Behind a robot's front bumper, this part carries two brass charging strips at 29.4 V and 6 A, which a dock presses with 10 N each. Measured from the middle of its front face, the strips lie at ±13.5 mm in height, are 7 mm wide, and have screw holes for 2.9 mm screws at ±27 mm sideways; the bumper offers two 7 mm bosses at ±44 mm on the centreline, cored for 3.5 mm screws that come from behind. The bumper moves inward when hit, so only 12 mm of depth is free, with 50 mm of height and 180 mm of width. Yearly need: 2,000.

Live brass must be insulated, and a loose contact can get hot, so the material is a flame-retardant PC-ABS. The strips stay 20 mm apart on a plain front face.

It is moulded as a shallow tray, 104 × 44 mm, with a 3 mm front and a rim 8 mm deep. The rim stiffens the front without a thick slab that would sink. The rim has 1 degree of draft.

A 2.9 mm screw needs more thread than 3 mm of wall gives. Four bosses therefore run back to 11 mm, still inside the 12 mm allowed, and their cored holes come right through to the front, where the strips' screws enter. Two 4.1 mm holes at ±44 mm let the bumper's screws pass from behind.

The model, in build123d:

```python
"""Contact block. Carries the two charge contacts on the front skirt, so that they give with it; about the middle of its front"""

import math
from build123d import *

WALL = 3
DRAFT = 1
CONTACT_Z = (98, 125)
BLOCK = (104, 44, 8)
BLOCK_SCREW_X = 44
CONTACT_SCREW_X = 27


def tan(angle):
    return math.tan(math.radians(angle))


def both(points):
    """The points, and their mirror images across x = 0."""
    return [(side * p[0], *p[1:]) for p in points for side in (1, -1)]


def across(y, way=1):
    """A sketch plane at y with z up, whose normal is +y (way 1) or -y (way -1)."""
    return Plane((0, y, 0), x_dir=(-way, 0, 0), z_dir=(0, way, 0))


def boss(at, way, length, d=7.5):
    """A drafted boss that grows from its seat at `at` toward the wall."""
    return Solid.make_cone(d / 2, d / 2 + length * tan(0.6), length, Plane(at, z_dir=way))


def pilot(at, way, depth, d=2.8):
    """The cored hole of a boss, for a thread-forming screw."""
    return Solid.make_cone(d / 2, d / 2 - depth * tan(0.5), depth, Plane(at, z_dir=way))


def holes(points, d, plane=Plane.XY, reach=20):
    """Cutters for holes through the sheet that lies at `plane`."""
    return [Solid.make_cylinder(d / 2, 2 * reach, Plane(plane.from_local_coords((*p[:2], -reach)), z_dir=plane.z_dir)) for p in points]


BLOCK_Z = sum(CONTACT_Z) / 2

wide, tall, deep = BLOCK
with BuildPart() as block:
    with BuildSketch(across(0)):
        RectangleRounded(wide, tall, 4)
    extrude(amount=deep, taper=DRAFT)
    with BuildSketch(across(WALL)):
        RectangleRounded(wide - 4.6, tall - 4.6, 1.7)
    extrude(amount=deep, taper=-DRAFT, mode=Mode.SUBTRACT)
    for x, z in both([(CONTACT_SCREW_X, z - BLOCK_Z) for z in CONTACT_Z]):
        add(boss((x, 11, z), (0, -1, 0), 9, 6))
        add(pilot((x, 11, z), (0, -1, 0), 12, 2.4), mode=Mode.SUBTRACT)
    add(holes(both([(BLOCK_SCREW_X, 0)]), 4.1, Plane.XZ), mode=Mode.SUBTRACT)

result = block.part
```
